Plastic dispensing tips only wedge onto their metal cone, and glue pressure can push them off. We want a nut that pulls the tip on and keeps it there. The operator changes tips several times a day, with bare fingers.

Measure down from the underside of the 13 mm collar above the cone. An M10 x 0.75 male thread runs from 1.2 to 5.0, and the brass cone follows below it. When seated, the tip's flange lies from 7.5 to 8.7 down. It is 7.8 across and 1.2 thick, and the tip's hub below it is 6.4 across. Tips vary a little, so some sit higher on the cone.

The glue is silicone at up to 6 bar, acting on a 4.3 mm mouth. One nut for each machine, 300 a year.

Pressure alone asks little: 0.6 MPa on a 4.3 mm mouth is 9 N. The nut is there mainly to pull the tip firmly onto its cone, so it needs a fine thread and a good grip.

It is a sleeve 13 in diameter and 9 long, turned from free-cutting brass, knurled and parted off in one setting. Brass doesn't rust, and cured silicone peels off it.

The M10 x 0.75 thread overlaps the cone's thread by 3.8 mm, five turns. Its core lets the 7.8 flange through. At the bottom a 1 mm lip with a 6.6 hole clears the hub by 0.1 a side and catches the flange by 0.6 all round.

With a standard tip seated, 0.7 mm stays open between nut and collar. A tip that sits a little higher is therefore still pulled tight before the nut runs against the collar. The lower edge is chamfered 0.5.

The model, in CadQuery:

```python
"""Tip nut. It is knurled. Its lip draws the tip onto the nipple's cone, and keeps it there against the glue's pressure.

z points up from the top of the 3 mm thick collar, so the collar's underside lies at z = -3.
"""

import cadquery as cq

NIPPLE_D = 13
NIPPLE_COLLAR = 3
NOSE_THREAD = 10
NOSE_END = 8
TIP_FLANGE, TIP_HUB_D, NUT_LIP, NUT_GAP = (7.8, 1.2), 6.4, 1, 0.7
LUER_D, LUER_L, LUER_TAPER, LUER_MOUTH = 4, 7.5, 0.06, 4.3  # ISO 80369-7 male cone, and the tip's mouth

LUER_END = -NOSE_END - LUER_L
TIP_MOUTH = LUER_END + round((LUER_MOUTH - LUER_D) / LUER_TAPER, 1)
TIP_SEAT = TIP_MOUTH - TIP_FLANGE[1]
TIP_NUT_TOP, TIP_NUT_END, TIP_NUT_BORE = -NIPPLE_COLLAR - NUT_GAP, TIP_SEAT - NUT_LIP, TIP_HUB_D + 0.2

out, thread, bore = NIPPLE_D / 2, NOSE_THREAD / 2, TIP_NUT_BORE / 2

result = (
    cq.Workplane("XZ")
    .polyline([
        (bore, TIP_NUT_END),
        (out - 0.5, TIP_NUT_END),
        (out, TIP_NUT_END + 0.5),
        (out, TIP_NUT_TOP),
        (thread, TIP_NUT_TOP),
        (thread, TIP_SEAT),
        (bore, TIP_SEAT),
    ])
    .close()
    .revolve(360, (0, 0, 0), (0, 1, 0))
)
```
